Bare solder joints on a small servo's motor hang 1.2 mm above the floor of an aluminium cup, at up to 8.5 V. Vibration or a loose wire could bring them down on the metal, so the floor needs an electrical barrier that stays in place. The floor is flat, 20.5 × 9.6 mm with 3.5 mm corners, and is reached only from above, through the open cup. Wires 0.8 mm thick share the space. The product sells 10,000 a year.

Only 8.5 V has to be held off, so a thin film is enough. I use self-adhesive PET, 0.1 mm thick, which takes almost nothing from the 1.2 mm under the joints and needs no other fixing.

The outline follows the floor with 0.2 mm to spare all round: 20.1 × 9.2 mm with 3.3 mm corners. The gap lets the film drop in by hand without riding up the walls, where it would lift.

A plain outline without holes can be cut on a steel-rule die.

CAD program (CadQuery, mm):

```python
"""Insulator."""

import cadquery as cq

LENGTH = 22.9
WIDTH = 12
WALL, ROOM_R = 0.7, 4  # the cup's wall, and the corner radius of its room
ROOM_L, ROOM_W = LENGTH - 2 * WALL, WIDTH - 2 * WALL
LEDGE_W = 0.5
FILM_T, FILM_INSET = 0.1, LEDGE_W + 0.2
FILM_L, FILM_W, FILM_R = ROOM_L - 2 * FILM_INSET, ROOM_W - 2 * FILM_INSET, ROOM_R - FILM_INSET

film = (
    cq.Workplane("XY")
    .rect(FILM_L, FILM_W)
    .extrude(FILM_T)
    .edges("|Z")
    .fillet(FILM_R)
)

result = film
```
